Forty low surface-mounted 470 nm LEDs light a gel from the side, and this optic has to narrow their beams so that they run low across it; users look for a glow above 560 nm, so stray light of that colour is unwelcome. The datum is the middle of the circuit board's face. The LEDs stand in two rows of 20, 6.3 mm apart along the row, with the rows at 3 mm above and below the datum and shifted by half a pitch. M3 screws with 9 mm washers hold the optic at x = ±72, and a lead plugs into the board at x = -80. The board is 22 mm high, and a glass pane stands at least 15 mm in front of it. We need 4,000 a year.

Forty small lenses in fixed places call for one moulded piece. It is injection moulded in blue-tinted acrylic, whose tint holds back light above 560 nm.

Each LED has a dome of 3.6 mm radius and 1.6 mm height. The dome is 6.0 mm across, so it fits the 6.3 mm pitch. Its focal length is about 3.6 / 0.49 = 7.3 mm, and the LED sits closer than that, so the beams narrow but still spread and blend.

The domes stand on a tray 133 mm long, hollowed 2.4 mm deep over the LEDs, with 1.5 mm walls and 2° of draft. The whole is 5.5 mm high, well clear of the pane.

At both ends the 1.5 mm base runs on as flat ears, to 154 mm in all. They give the 9 mm washers a full seat, which spreads the screws' load on the brittle acrylic, and end 3 mm short of the lead's place. The 3.4 mm holes leave play for the screws.

CAD program (CadQuery, mm):

```python
"""Lens. A shallow blue tray over the LEDs, with a dome in front of each."""

import cadquery as cq

CORE_DRAFT = 2
LEDS = 20
LED_PITCH = 6.3
LED_ROWS = 6
BOARD_HOLE = 3.2
STRIP_R = 1
STRIP_SCREW = 72
LENS_L, LENS_H, LENS_T, LENS_TRAY, LENS_DEEP, DOME_R, DOME_H = 154, 20, 1.5, 133, 2.4, 3.6, 1.6
CLEAR = 3.4
SIDES = (-1, 1)
LED_SPOTS = [[((k - (LEDS - 1) / 2 + j / 4) * LED_PITCH, j * LED_ROWS / 2) for k in range(LEDS)] for j in SIDES]


def rounded_rect(length, height, radius):
    return cq.Sketch().rect(length, height).vertices().fillet(radius).reset()


def strip_outline(length, height, hole=BOARD_HOLE):
    return (
        rounded_rect(length, height, STRIP_R)
        .push([(side * STRIP_SCREW, 0) for side in SIDES])
        .circle(hole / 2, mode="s")
        .reset()
    )


def lens_inside():
    return (
        cq.Workplane("XY")
        .placeSketch(rounded_rect(LENS_TRAY - 2 * LENS_T, LENS_H - 2 * LENS_T, 0.8))
        .extrude(LENS_DEEP, taper=CORE_DRAFT)
        .faces(">Z")
        .edges()
        .fillet(0.5)
    )


top = LENS_DEEP + LENS_T
dome = cq.Workplane("XY").sphere(DOME_R).workplane(offset=DOME_R - DOME_H).split(keepTop=True)
domes = (
    cq.Workplane("XY", origin=(0, 0, top + DOME_H - DOME_R))
    .pushPoints([spot for row in LED_SPOTS for spot in row])
    .eachpoint(lambda loc: dome.val().moved(loc))
)
tray = (
    cq.Workplane("XY", origin=(0, 0, LENS_T))
    .placeSketch(rounded_rect(LENS_TRAY, LENS_H, 2))
    .extrude(top - LENS_T, taper=CORE_DRAFT)
)
lens = (
    cq.Workplane("XY")
    .placeSketch(strip_outline(LENS_L, LENS_H, CLEAR))
    .extrude(LENS_T)
    .union(tray)
    .cut(lens_inside())
    .union(domes)
)

result = lens
```
